Top half of a quadcopter's rear left arm, which folds by turning 180° downward about a level hinge. 100,000 a year.

Datum: rotor axis and the level split between the arm's halves, in mm.

- The hinge axis lies in the split. It crosses the arm's centre line 30.5 inboard, at 50.5° to it, its outer end toward the nose.
- Body seats, measured inward along the hinge from that crossing: 6.7 bore from 3.4 to 7.8, then 7.9 bore to 10.3. The root must turn within 4.9 of the axis.
- Two 0.7 motor leads leave through the hinge.
- A leaf spring with a 1 mm tooth, one flank at 62°, bears on the hinge's inner end from above and must hold the arm open.
- The open arm's top meets a body pad 4.8 up, 29.1 inboard and 2.9 rearward; lift of 0.44 N presses it there with 3.5 N.
- Motor: 7 x 16, on the split, front face 8.6 inboard. Bush: 5.2 across, 4 to 6.3 up.
- The lower half has a 1.5 peg, 28.8 inboard and 2.3 forward.
- Two 1.4 self-tapping screws come up through the lower half, 7.4 inboard and 4.9 to either side, and end 3.3 up.
- A 2 mm shaft turns in the bush and leaves through the top. Its gear, 12.2 across, reaches 2.5 up, and the gear's 3.8 hub 4 up.

Leads must pass through a hinge that turns half a circle, so the hinge is a hollow journal, split level with the arm. Each ABS half can then be injection moulded without a long side core.

This half carries half of a 6.6 mm journal with a 2.4 mm bore. It ends in a cam 7.8 mm across and 2.1 mm long, which also keeps the arm from sliding out of its seats. A notch in the cam takes the spring's tooth when the arm is open.

The root is rounded to 4.6 mm about the hinge axis, so it clears the 4.9 mm limit as it turns. The outside stands 4.8 mm above the split, where it meets the pad.

A 1.6 mm hole takes the lower half's peg and keys the two together at the root. Cradles hold the motor, and six ribs grip the bush. Walls are 1.1 mm.

The part in build123d (millimetres):

```python
"""Rear left arm upper."""

import functools
import math
from build123d import *

WALL = 1.1
DRAFT = 1.0
RIB_DRAFT = 0.6
RIB = 1.0
GAP = 0.1  # between mouldings that meet at a seam
PILOT_D = 1.1
CLEAR_D = 1.6
WELL_D = 2.9
ARM_Z = 24.5  # seam of the arms
PEG_D, PEG_L = 1.5, 1.8
ARM_W, ARM_H = 9.4, 9.6
ARM_EDGE_R = 0.5
POD_D = 16.8
POD_STEPS = [(7.4, 5.9), (6.4, 7.4)]  # (radius, height)
POD_H = POD_STEPS[-1][1]
POD_HOLE_R, POD_HOLE_D, POD_HOLE_STEP = 4.75, 1.9, 58
POD_BROW = [(-2, 5.8, 0), (0.6, 7.7, 0), (9, 7.7, 0)]  # where the upper step is as wide as the lower one
POD_WINDOW, POD_RECESS = (3.8, 5.2, -1, 1), (3.5, 5.8, -1.4, 1.4)  # in its underside
COLLAR_D, COLLAR_FOOT_D, COLLAR_H = 4.9, 6.2, 1.2
ARM_SCREW = (-7.4, 4.9)
ARM_BOSS_D, ARM_SCREW_SEAT = 3.4, 3.7
ARM_PEG, PEG_BOSS_D = (-28.8, 2.3), 3.6  # keys the halves together at the root
VENTS_X = (-12, -17, -22)
VENT_L, VENT_W = 6, 1.9
ARM_FOOT = (-15.4, -9.6, 3.1, 4.6, 10.2)  # x from, x to, y from, y to, depth
FRONT_ROTOR, FRONT_SWEEP = (55.1, 47.4), 6
REAR_ROTOR, REAR_SWEEP = (55.6, -52.8), -12.5
FRONT_PIVOT, FRONT_FOLD = (19.5, 40.3), 94
FRONT_ROOT = [(-32.6, ARM_W / 2, 12), (-41.6, -2.6, 3.6), (-37, -8.8, 3.6), (-29, -ARM_W / 2, 12)]
REAR_LENGTH, REAR_SKEW = 30.5, 50.5  # rotor to the hinge axis along the arm; angle between the two
ROOT_R, ROOT_FACE = 4.6, -3.2  # the root is rounded about the hinge axis, and ends this far along it
PLAY = 0.1  # along an axis
SNUG = 0.1  # on the diameter of an arm's bearing, which a spring keeps to one side
LEAD_IN = 0.3
PIVOT_D, PIVOT_L, PIVOT_CORE_D = 4, 2.6, 1.5  # a front arm turns on a pin of the upper body and on a stub of its own
LOBE_R, LOBE_H = 6.5, 2  # its detent cam
LEAD_WAY, LEAD_WAY_D = 260, 3  # where the motor's leads leave an open front arm
JOURNAL_D, JOURNAL_L, JOURNAL_BORE, ROOT_WALL = 6.6, 4.4, 2.4, 1.8
CAM_D, CAM_L = 7.8, 2.1  # ends a rear journal: its flange, inner bearing and detent cam
SPRING_W = 7.5
TOOTH_H = 1
OPEN_FLANK, FOLDED_FLANK = 62, 30  # the steep flank holds the arm open, with about 3 N at the pod
CAM_GAP, PRELOAD = 0.15, 0.2  # under the straight spring; how far the notch's flank keeps it lifted
MOTOR_D = 7
MOTOR_L = 16
MOTOR_X = -8.6
CRADLES_X = (-8.9, -14.5, -19.5)
SHAFT_D = 2
BUSH_D = 5.2
BUSH_L = 2.3
BUSH_Z = 4
MOTOR_CRUSH, BUSH_CRUSH, CRUSH_W = 0.1, 0.08, 0.4  # on ribs


def polar(r, angle):
    return Vector(r * math.cos(math.radians(angle)), r * math.sin(math.radians(angle)))


def tan(angle):
    return math.tan(math.radians(angle))


def rect(x0, x1, y0, y1, r=0):
    return [(x0, y0, r), (x1, y0, r), (x1, y1, r), (x0, y1, r)]


def outline(corners, z=0, inset=0):
    """A level wire through corners (x, y, radius), moved inward by inset."""
    points = [Vector(x, y, z) for x, y, _ in corners]
    hand = math.copysign(1, sum(a.cross(b).Z for a, b in zip(points, points[1:] + points[:1])))
    turns = []
    for k, point in enumerate(points):
        come, go = (point - points[k - 1]).normalized(), (points[(k + 1) % len(points)] - point).normalized()
        bend = math.atan2(come.cross(go).Z, come.dot(go))
        inward = Vector(-come.Y - go.Y, come.X + go.X).normalized() * hand
        point += inward * (inset / math.cos(bend / 2))
        convex = math.copysign(1, bend * hand)
        r = max(corners[k][2] - inset * convex, 0.2) if corners[k][2] else 0
        reach = r * abs(math.tan(bend / 2))
        turns.append((point - come * reach, point + inward * (convex * r * (1 / math.cos(bend / 2) - 1)), point + go * reach, r))
    edges = []
    for k, (start, middle, end, r) in enumerate(turns):
        edges += [Edge.make_three_point_arc(start, middle, end)] if r else []
        edges.append(Edge.make_line(end, turns[(k + 1) % len(turns)][0]))
    return Wire(edges)


def prism(corners, z0, z1, draft=0, inset=0):
    """The outline at z0, drawn in by the draft on its way to z1."""
    if not draft:
        return Solid.extrude(Face(outline(corners, z0, inset)), (0, 0, z1 - z0))
    return Solid.make_loft([outline(corners, z0, inset), outline(corners, z1, inset + abs(z1 - z0) * tan(draft))], ruled=True)


def brick(x0, x1, y0, y1, z0, z1):
    return prism(rect(x0, x1, y0, y1), z0, z1)


def post(at, d, z0, z1, draft=0):
    """A round post or hole, d across at z0 and drawn in by the draft on its way to z1."""
    plane, high = Plane((at[0], at[1], z0), x_dir=(1, 0, 0), z_dir=(0, 0, z1 - z0)), abs(z1 - z0)
    return Solid.make_cone(d / 2, d / 2 - high * tan(draft), high, plane) if draft else Solid.make_cylinder(d / 2, high, plane)


def turned(profile, axis=Axis.Z):
    """A profile (radius, place along the axis, corner radius) revolved about X, Y or Z."""
    radial = Vector(0, 0, -1) if not axis.direction.Z else Vector(-1, 0, 0)
    plane = Plane((0, 0, 0), x_dir=radial, z_dir=radial.cross(axis.direction))
    return Solid.revolve(plane * Face(outline([(*p, 0)[:3] for p in profile])), 360, axis)


def along_y(corners, y0, y1):
    """An outline (x, z, radius) drawn out along y."""
    return Plane.XZ * prism(corners, -y0, -y1)


def arm_place(rotor, sweep, side=1):
    return Location((side * rotor[0], rotor[1], ARM_Z), (0, 0, sweep if side > 0 else 180 - sweep))


REAR_AXIS = Location((-REAR_LENGTH, 0, 0), (0, 0, REAR_SKEW))  # in the arm: x along the hinge
REAR_HINGE = arm_place(REAR_ROTOR, REAR_SWEEP) * REAR_AXIS
PIVOT_IN_ARM = tuple((arm_place(FRONT_ROTOR, FRONT_SWEEP).inverse() * Pos(*FRONT_PIVOT)).position)[:2]
BLOCK_FACE = ROOT_FACE - 2 * PLAY
JOURNAL_END = BLOCK_FACE - JOURNAL_L - PLAY
CAM_END = JOURNAL_END - CAM_L


def spring_place(front, side=1):
    """The tooth lies across the top of the arm's cam, and the leaf points away from the way that the cam turns to fold."""
    if front:
        (x, y, z), turn = (FRONT_PIVOT[0] - LOBE_R - GAP, FRONT_PIVOT[1], ARM_Z + LOBE_H), -90
    else:
        (x, y, z), turn = (REAR_HINGE * Pos(CAM_END, 0, CAM_D / 2)).position, REAR_SWEEP + REAR_SKEW + 90
    return Location((side * x, y, z + CAM_GAP), (0, 0, turn if side > 0 else 180 - turn))


def arm_plan(front):
    root = FRONT_ROOT if front else [(-REAR_LENGTH - 9, ARM_W / 2, 0), (-REAR_LENGTH - 9, -ARM_W / 2, 0)]
    return [(0, ARM_W / 2, 0), *root, (0, -ARM_W / 2, 0)]


def rear_root(inset=0):
    """All that can turn under the hinge cap, as far as the slanted hinge face."""
    r, lean, far = ROOT_R - inset, 8, 60
    touch = polar(r, 90 - lean)
    ends = [(0, y, side * z) for side in (1, -1) for y, z in [(touch.X, touch.Y), (touch.X - far, touch.Y + far * tan(lean))][::side]]
    section = Wire([Edge.make_three_point_arc(ends[-1], (0, r, 0), ends[0]), *Wire.make_polygon(ends, close=False).edges()])
    return REAR_AXIS * Pos(ROOT_FACE + inset, 0, 0) * Solid.extrude(Face(section), (far, 0, 0))


@functools.cache
def arm_skin(front):
    with BuildPart() as skin:
        with BuildSketch() as plan:
            add(Face(outline(arm_plan(front))))
            Circle(POD_D / 2)
            with Locations(ARM_SCREW, (ARM_SCREW[0], -ARM_SCREW[1])):
                Circle(ARM_BOSS_D / 2)
            fillet(plan.vertices().filter_by_position(Axis.X, -10, -4), 0.8)
        extrude(amount=ARM_H / 2, taper=DRAFT)
        fillet(skin.faces().sort_by(Axis.Z)[-1].edges(), ARM_EDGE_R)
        if not front:
            add(rear_root(), mode=Mode.INTERSECT)
        (r1, z1), (r2, z2) = POD_STEPS
        add(turned([(0, 4), (r1, 4), (r1 - 0.05, z1, 0.4), (r2, z1), (r2 - 0.05, z2, 0.4), (0, z2)]))
    return skin.part


@functools.cache
def arm_room(front, upper):
    """The pod with the ribbed seat of a bush, the motor's channel with its cradles and end stop, the root's bosses and the way for the leads."""
    (r1, z1), (r2, z2) = POD_STEPS
    high, tail, crest = ARM_H / 2 - WALL, MOTOR_X - MOTOR_L - PLAY, (BUSH_D - BUSH_CRUSH) / 2
    with BuildPart() as room:
        add(prism(arm_plan(front), -1, high, DRAFT, WALL))
        if not front:
            add(rear_root(WALL), mode=Mode.INTERSECT)
        root_wall = post(PIVOT_IN_ARM, 7.4, ARM_H / 2 - PIVOT_L, 9, -DRAFT) if front else REAR_AXIS * prism(rect(ROOT_FACE, ROOT_FACE + ROOT_WALL, -9, 9), -1, 9, -DRAFT)
        (x, y), r = ARM_PEG, PEG_BOSS_D / 2
        add([root_wall, prism(rect(x - r, x + r, y - r, 9, r - 0.05), -1, 9, -RIB_DRAFT)], mode=Mode.SUBTRACT)
        add(brick(MOTOR_X, 1, -5, 5, -2, 5), mode=Mode.SUBTRACT)
        add([prism(rect(x - RIB / 2, x + RIB / 2, -9, 9), -1, 5, -RIB_DRAFT) for x in (*CRADLES_X, tail - 0.55)], mode=Mode.SUBTRACT)
        loose, tight, change = (MOTOR_D + PLAY) / 2, (MOTOR_D - MOTOR_CRUSH) / 2, CRADLES_X[0] - 2  # the cradle beside the screws clamps the motor
        add(turned([(0, tail - 1.5), (2.4, tail - 1.5), (2.4, tail), (loose, tail), (loose, change), (tight, change), (tight, MOTOR_X), (1.8, MOTOR_X), (1.8, -6), (0, -6)], Axis.X))
        add(turned([(0, -1), (POD_D / 2 - WALL, -1), (POD_D / 2 - WALL - 0.06, high - 1), (r1 - WALL, high), (r1 - WALL - 0.05, z1 - WALL), (r2 - WALL, z1 - WALL),
                    (r2 - WALL - 0.05, z2 - WALL), (BUSH_D / 2 + 1.12, z2 - WALL), (BUSH_D / 2 + 1.1, BUSH_Z + 0.2), (crest + 0.2, BUSH_Z + 0.2),
                    (crest, BUSH_Z + 0.5), (crest, BUSH_Z + BUSH_L), (0, BUSH_Z + BUSH_L)]))
        ribs = [Rot(0, 0, angle) * brick(-5, 5, -CRUSH_W / 2, CRUSH_W / 2, 0, 9) for angle in (0, 60, 120)]
        add((post((0, 0), BUSH_D + PLAY, BUSH_Z, BUSH_Z + BUSH_L) - ribs).solids())
        if not front:
            add(REAR_AXIS * turned(rect(0, JOURNAL_BORE / 2, CAM_END - 1, 0), Axis.X))
        elif not upper:
            add(Pos(*PIVOT_IN_ARM) * Rot(0, 0, LEAD_WAY - FRONT_SWEEP) * turned(rect(0, LEAD_WAY_D / 2, 1, 4.8), Axis.X))
        if upper:
            add(post(ARM_PEG, PEG_D + SNUG, -1, high))
    return room.part


def detent_notch(folded):
    """The notch that the tooth of a detent spring drops into, about that tooth. One flank bears, and presses the arm to its stop."""
    side, slope = (-1, tan(FOLDED_FLANK)) if folded else (1, tan(OPEN_FLANK))
    floor, high = -TOOTH_H - 0.05, 1.5
    foot = (floor + TOOTH_H - PRELOAD) / slope
    corners = [(foot + high / slope, floor + high), (foot, floor), (foot - 0.5, floor), (foot - 0.5 - high, floor + high)]
    return along_y([(side * x, z, 0) for x, z in corners], -SPRING_W, SPRING_W)


def journal(upper):
    """The hollow journal of a rear arm with its cam. The upper half has the notch for the open arm, the lower one that for the folded arm."""
    r = JOURNAL_D / 2
    shaft = turned([(0, ROOT_FACE + 0.5), (r + 0.4, ROOT_FACE + 0.5), (r + 0.4, ROOT_FACE), (r, ROOT_FACE, 0.3), (r, JOURNAL_END), (0, JOURNAL_END)], Axis.X)
    cam = turned([(0, JOURNAL_END), (CAM_D / 2, JOURNAL_END), (CAM_D / 2, CAM_END, 0.2), (0, CAM_END)], Axis.X)
    notch = detent_notch(folded=False) if upper else detent_notch(folded=True).mirror(Plane.YZ)
    return REAR_AXIS * shaft.fuse(cam - REAR_HINGE.inverse() * spring_place(front=False) * notch).split(Plane.XY)


def lobe():
    """The cam on the root of a front arm: the tooth drops off one end when the arm is open, and off the other when it is folded."""
    pivot, at = Axis((*FRONT_PIVOT, ARM_Z), (0, 0, 1)), spring_place(front=True)
    sector = Location(pivot.position, (0, 0, 180)) * Solid.make_cylinder(LOBE_R, LOBE_H, angle=FRONT_FOLD)
    notches = [at * detent_notch(folded=False), (at * detent_notch(folded=True)).rotate(pivot, FRONT_FOLD)]
    return arm_place(FRONT_ROTOR, FRONT_SWEEP).inverse() * (sector - notches).solid()


def stub():
    """The pivot under a front arm."""
    r = PIVOT_D / 2
    return Pos(*PIVOT_IN_ARM, ARM_H / 2) * turned([(0, 0), (r, 0), (r, PIVOT_L - LEAD_IN), (r - LEAD_IN, PIVOT_L), (0, PIVOT_L)])


def arm_openings(front, upper):
    """Vents, and the holes of the pod, the pivot and the screws."""
    holes = [prism(rect(x - VENT_W / 2, x + VENT_W / 2, -VENT_L / 2, VENT_L / 2, VENT_W / 2 - 0.02), ARM_H / 2 - WALL - 0.2, ARM_H) for x in VENTS_X]
    if front and upper:
        holes += [post(PIVOT_IN_ARM, PIVOT_D + SNUG, 0, 9), post(PIVOT_IN_ARM, PIVOT_D + SNUG + 2 * LEAD_IN * tan(30), ARM_H / 2, ARM_H / 2 - 1, 30)]
    elif front:
        holes += [post(PIVOT_IN_ARM, PIVOT_CORE_D, 0, 9)]
    if upper:
        holes += [post(tuple(polar(POD_HOLE_R, k * POD_HOLE_STEP)), POD_HOLE_D, POD_H - WALL - 0.2, 9) for k in (-1, 0, 1)]
        return [*holes, post((0, 0), SHAFT_D + 0.5, POD_H - WALL - 0.2, 9)]
    (x, y), r = ARM_SCREW, WELL_D / 2 - 0.03
    recess = prism([(x - r, y - r, r - 0.02), (x + r, y - r, r - 0.02), (x + r, y + 0.2, 0), (x + r + 1, y + 3, 0), (x - r - 2, y + 3, 0), (x - r, y, 0)], ARM_SCREW_SEAT, 9)
    wells = [recess, post(ARM_SCREW, CLEAR_D - 0.1, 0, 9)]
    return [*holes, brick(*POD_WINDOW, POD_H - WALL - 0.2, 9), brick(*POD_RECESS, POD_H - 0.2, 9), *wells, *(well.mirror(Plane.XZ) for well in wells)]


@functools.cache
def arm_half(front, upper):
    """A half of a right arm, drawn above the seam."""
    rim = POD_D / 2
    with BuildPart() as half:
        add(arm_skin(front))
        if not front:
            add(journal(upper))
        elif upper:
            add(lobe())
        # the guard mount on the pod's outer wall
        add([prism(rect(rim - 0.9, rim + 0.5, y - 0.5, y + 0.5, 0.3), 0, 2.4, 4) for y in (-2.1, 2.1)])
        if upper:
            collar = [(0, POD_H), (COLLAR_FOOT_D / 2, POD_H), (COLLAR_D / 2 + 0.05, POD_H + 0.2, 0.4), (COLLAR_D / 2, POD_H + COLLAR_H, 0.3), (0, POD_H + COLLAR_H)]
            brow = (post((0, 0), 2 * POD_STEPS[0][0] - 0.2, 5, POD_H, DRAFT) & prism([*POD_BROW, *((x, -y, r) for x, y, r in reversed(POD_BROW))], 4, 9)).solid()
            add([brick(rim - 0.5, rim + 0.5, -2, 2, 0, 0.9), turned(collar), brow.fillet(0.4, brow.faces().sort_by(Axis.Z)[-1].edges())])
        add(arm_room(front, upper), mode=Mode.SUBTRACT)
        if front and not upper:
            add([stub(), prism(rect(*ARM_FOOT[:4], 0.6), ARM_H / 2 - 0.6, ARM_FOOT[4], 2)])
        if upper:
            add([post((ARM_SCREW[0], y), PILOT_D, 0, ARM_H / 2 - 0.95) for y in (ARM_SCREW[1], -ARM_SCREW[1])], mode=Mode.SUBTRACT)
        else:  # the peg and the tabs that centre the upper half
            add(Pos(*ARM_PEG) * turned([(0, 0), (PEG_D / 2, 0), (PEG_D / 2, 0.2 - PEG_L), (PEG_D / 2 - 0.2, -PEG_L), (0, -PEG_L)]))
            lip = [(rim - 2.05, -0.7), (rim - WALL - 0.15, -0.7), (rim - WALL - 0.06, 0), (rim - 0.5, 0), (rim - 0.5, 4.1), (rim - 2.12, 4.1)]
            with PolarLocations(0, 3, start_angle=-100, angular_range=200, endpoint=True):
                add((turned(lip) & prism(rect(0, 9, -1.2, 1.2), -1, 5, -DRAFT)).solid())
        add(arm_openings(front, upper), mode=Mode.SUBTRACT)
    return half.part


def handed(shape, upper, right):
    """Something drawn for the upper half of a right arm, taken over to another half."""
    shape = shape if upper else shape.mirror(Plane.XY)
    return shape if right else shape.mirror(Plane.XZ)


front = False
upper = True
right = False

with BuildPart() as piece:
    add(handed(arm_half(front, upper), upper, right))

result = piece.part
```
